This is one half of the body of a gold metal yo-yo: a cup whose back guides the string into the gap. Heights are measured along the axle from the middle of the gap.

- A knurled hub, 11.05 mm across plus 0.15 mm of knurl, passes through its centre and must drive it without play.
- The hub's 15 mm flange bears on the cup side at 4.2 mm. A clear plastic foot, 22.8 mm across, lies at the same height.
- A metal ring backs the shell from the gap side. It is 19.8 mm across at 3.2 mm, widening to 21.9 mm at 1.4 mm, where the shell must carry on flush.
- A 19 mm finger cap stands in the cup up to 15.5 mm; leave a fingertip's room round it.
- At most 65 mm across, 22.5 mm high and 15 g, with the mass well out.
- 5,000 rpm, unbalanced by hand; 70 N squeeze on the rim.
- Mirror gold, no sharp edge in reach.
- 400,000 a year.

The mass limit and the quantity point to pressed sheet: 1 mm aluminium 5052-H32, 55 mm across, weighs about 12 g. At 65 mm it would pass 16 g.

The centre is pushed up by 1.8 mm, which makes a pocket for the backing ring and a floor for the flange. From there the wall opens in two cones with a ring step between them, so it draws and strips in one direction. Inside bend radii are at least 1 mm, one thickness.

The 11 mm hole is pierced in the restrike die, so that it is central. It may sit 0.035 mm off, which pulls with 0.11 N at 5,000 rpm.

The lip curls inwards through 235 degrees to a 4 mm round. That puts the cut edge out of reach and more metal near the rim, and the slot stays open for rinsing. The mouth is 47 mm, 14 mm clear of the cap all round. Polishing comes before the curl, and gold anodising comes last.

CAD program (CadQuery, mm):

```python
"""Shell. With straight_rim: the pressing, before that length of rim is curled."""

from math import cos, radians, sin, tan
import cadquery as cq

DIAMETER, WIDTH = 55, 37
GAP = 2.8  # a tug brings the yo-yo back; a wider bearing between the halves opens the gap to 4.4 for bind play
RIM_R, WALL_Z = DIAMETER / 2, GAP / 2
DRAFT = 1
SHEET = 1
BEND, LIP_R = 1.5 * SHEET, 2 * SHEET  # step and lip are eased to a radius of one thickness inside
POCKET_R, POCKET_DEPTH, POCKET_SLOPE = 10.3, 1.8, 30  # takes the backing ring, and raises the cup's floor
POCKET_Z = WALL_Z + POCKET_DEPTH
FLOOR_Z, FLOOR_R = POCKET_Z + SHEET, 13.1
STEP = (21.4, 6.5), (21.8, 8.1), (23.5, 8.5)  # r and z of its foot, the top of its riser and the end of its land
SHOULDER_Z, SHOULDER_BEND = 15.6, 3
LIP_Z = WIDTH / 2 - LIP_R
CURL = 235  # degrees: the cut edge lies out of reach, and a 1 mm slot stays open for rinsing
PILOT_HOLE = 11  # in shell and backing ring


def lean(height, angle=DRAFT):
    return height * tan(radians(angle))


def fillet_polyline(points, radii):
    """An open line in the XZ plane, with a radius for each of its inner corners."""
    line = cq.Workplane("XZ").moveTo(*points[0])
    for before, point, after, radius in zip(points, points[1:], points[2:], radii):
        corner = cq.Vector(*point)
        back = (cq.Vector(*before) - corner).normalized()
        ahead = (cq.Vector(*after) - corner).normalized()
        half = back.getAngle(ahead) / 2
        start = corner + back * (radius / tan(half))
        middle = corner + (back + ahead).normalized() * (radius / sin(half) - radius)
        end = corner + ahead * (radius / tan(half))
        line = line.lineTo(start.x, start.y).threePointArc((middle.x, middle.y), (end.x, end.y))
    return line.lineTo(*points[-1])


def shell_line(start, top):
    """The middle of the sheet, from the radius start to the height top on the straight rim."""
    mid = SHEET / 2
    return fillet_polyline([
        (start, POCKET_Z + mid), (POCKET_R, POCKET_Z + mid),
        (POCKET_R + lean(POCKET_DEPTH, POCKET_SLOPE), WALL_Z + mid), (FLOOR_R, WALL_Z + mid),
        *STEP, (RIM_R - mid, SHOULDER_Z), (RIM_R - mid, top)], [BEND] * 6 + [SHOULDER_BEND])


def curl_point(angle):
    radius = LIP_R - SHEET / 2
    return RIM_R - LIP_R + radius * cos(radians(angle)), LIP_Z + radius * sin(radians(angle))


straight_rim = 0

line = shell_line(SHEET, LIP_Z + straight_rim)
if not straight_rim:
    line = line.threePointArc(curl_point(CURL / 2), curl_point(CURL))

shell = line.offset2D(SHEET / 2, "intersection").revolve(360, (0, 0), (0, 1))
if straight_rim:
    shell = shell.copyWorkplane(
        cq.Workplane("XY", origin=(0, 0, LIP_Z + straight_rim))).split(keepBottom=True)
shell = shell.cut(cq.Workplane("XY").circle(PILOT_HOLE / 2).extrude(FLOOR_Z))

result = shell
```
